Hoses coil in a drum round a robot's forearm. The drum's front turns with the wrist and must be carried on the forearm by a ring. The forearm is wider at both ends than at its journal, so the ring can't be slid on. This part is the upper half, from −30° to 150°; another piece closes the circle. Angles are about the forearm's axis.

- Journal: bare turned aluminium, 152 mm across and 36 long.
- Motion: ±210° at up to 180°/s, without grease.
- Behind it: a sheet cone with a flat rim from radius 123 to 133 mm, where its bend starts, fixed at radius 128 at 0°, 60° and 120°.
- In front: a steel bar that drives the ring, fixed at radius 106 at ±20°, and a sheet hood, fixed at radius 111 at 53° and 95°.
- 5 to 45 °C; spatter and dust.
- 1,000 a year.

The ring is a dry bearing and a mounting flange in one. Acetal slides on bare aluminium without grease and takes threads, so a flat half ring cut from 12 mm sheet is enough.

The bore is 152.6 mm. Acetal shrinks more than aluminium: from 20 down to 5 °C the play drops by 87 × 10⁻⁶ × 152 × 15 = 0.2 mm, so 0.4 is left. At 180°/s the journal slides at 0.24 m/s.

The outside is 272 mm across, to back the cone's rim. Each end stops half a degree short, so the halves never hold each other off the journal.

Three M4 threads take the cone, and four M5 the bar and the hood. All go right through, so they can be tapped from either face. Both bar screws fall in this half, so the drive doesn't cross the joint.

The model, in CadQuery:

```python
"""Upper brush ring."""

import math
import cadquery as cq

BRUSH_THICK = 12
JOURNAL_D = 152
JOURNAL_PLAY = 0.6
BRUSH_D = 272
BRUSH_BOLTS_D = 256
BRUSH_BAR_BOLTS = [(100, -36), (100, 36)]
HOOD_TURN = -16
HOOD_BOLTS = [(-40, 104), (40, 104)]
BRUSH_SPLIT = 30  # the ring is two halves, to go round the forearm


def polar(radius, angle):
    return radius * math.cos(math.radians(angle)), radius * math.sin(math.radians(angle))


def sector(inner, outer, first, last):
    middle = (first + last) / 2
    return (
        cq.Workplane("XY")
        .moveTo(*polar(inner, first))
        .lineTo(*polar(outer, first))
        .threePointArc(polar(outer, middle), polar(outer, last))
        .lineTo(*polar(inner, last))
        .threePointArc(polar(inner, middle), polar(inner, first))
        .close()
    )


def brush_half(first):
    return sector((JOURNAL_D + JOURNAL_PLAY) / 2, BRUSH_D / 2, first + 0.5, first + 179.5)


plate = brush_half(-BRUSH_SPLIT).extrude(BRUSH_THICK)

# M4 threads for the brush, M5 threads for the dress bar and the hood
plate = (
    plate.faces(">Z").workplane(origin=(0, 0, 0))
    .polarArray(BRUSH_BOLTS_D / 2, 0, 120, 3)
    .hole(4)
)
plate = (
    plate.faces(">Z").workplane(origin=(0, 0, 0))
    .pushPoints(BRUSH_BAR_BOLTS)
    .hole(5)
)
plate = (
    plate.faces(">Z").workplane(origin=(0, 0, 0))
    .transformed(rotate=(0, 0, HOOD_TURN))
    .pushPoints(HOOD_BOLTS)
    .hole(5)
)

result = plate
```
